Grippers on a robot arm take their air and signals from outlets at the elbow. This part carries those outlets and closes the window behind them. Measure from the window's centre, x to the left and y down the face, as seen from outside.

- Window: 124 x 76 mm, in a flat milled face with M6 threads at x = ±70, y = ±46.
- Signal socket at (-34, -4): a 30 mm round body passes through, and a 42 mm square flange with gasket lies outside. Its M4 screws stand ±16 mm from its middle both ways.
- Two air fittings at (26, ±18): M12x1 bulkhead thread, 17 mm hexagon outside, nut inside.
- Users push and pull plugs and hoses by hand, often with the arm overhead.
- Dust and coolant mist must stay out.
- The outlets are fitted on a bench before the part goes on the arm.
- 800 a year.

Plugs are pulled here by hand, and the socket's gasket needs a face that does not bow. A flat 4.76 mm plate of DC01 steel meets both. It also gives the socket's M4 screws nearly seven turns of thread, so nobody has to hold nuts behind it.

The plate measures 156 x 108 mm with 6 mm corners. That covers the window by 16 mm on every side and puts the four 6.6 mm fixing holes in the middle of the land. The socket's hole is 30.5 mm and those for the fittings are 12.5 mm, each with 0.5 mm of play for bench assembly. The fittings stand 36 mm apart, which leaves room for a spanner on their 17 mm hexagons.

All the openings are cut by laser in one setting, so their spacing needs no jig. The M4 holes are then tapped and the plate is painted.

Bare metal on the milled face would let mist in between screws up to 140 mm apart, and the air fittings have no gasket as the socket has. So a 3 mm bead of oil-resistant sealant goes round the land, inside the four screws, and a thin one under each fitting's hexagon, before they are tightened. The fittings get theirs on the bench, the land when the plate goes on the arm. Whoever takes the plate off later cleans both faces and lays a new bead.

The model, in CadQuery:

```python
"""Tool panel. x and y run as in the brief; z points outward from the milled face."""

import cadquery as cq

PANEL = 4.76
CLEARANCE = {3: 3.4, 4: 4.5, 5: 5.5, 6: 6.6, 8: 9, 10: 11, 12: 13.5, 16: 17.5, 20: 24}
PANEL_EDGE = 16
AIR_FITTING = (12, 17, 20, 14)                          # thread, across flats, length outside and inside
TOOL_PANEL = (156, 108)
TOOL_SOCKET, TOOL_PORTS = (-34, -4), [(26, -18), (26, 18)]
SOCKET, SOCKET_SCREWS = (42, 30, 18), [(16, 16), (-16, 16), (-16, -16), (16, -16)]   # flange, shell, height
TOOL_PANEL_THREADS = [(TOOL_SOCKET[0] + u, TOOL_SOCKET[1] + v) for u, v in SOCKET_SCREWS]

# Fitted with sealant: a 3 mm bead round the land, inside the four M6 screws, and a thin one under each air fitting's hexagon
result = (
    cq.Workplane("XY")
    .box(*TOOL_PANEL, PANEL, centered=(True, True, False))
    .edges("|Z").fillet(6)
    .faces(">Z").workplane(origin=(0, 0, 0))
    .rarray(TOOL_PANEL[0] - PANEL_EDGE, TOOL_PANEL[1] - PANEL_EDGE, 2, 2).hole(CLEARANCE[6])
    .pushPoints(TOOL_PORTS).hole(AIR_FITTING[0] + 0.5)
    .pushPoints([TOOL_SOCKET]).hole(SOCKET[1] + 0.5)
    .pushPoints(TOOL_PANEL_THREADS).hole(4)
)
```
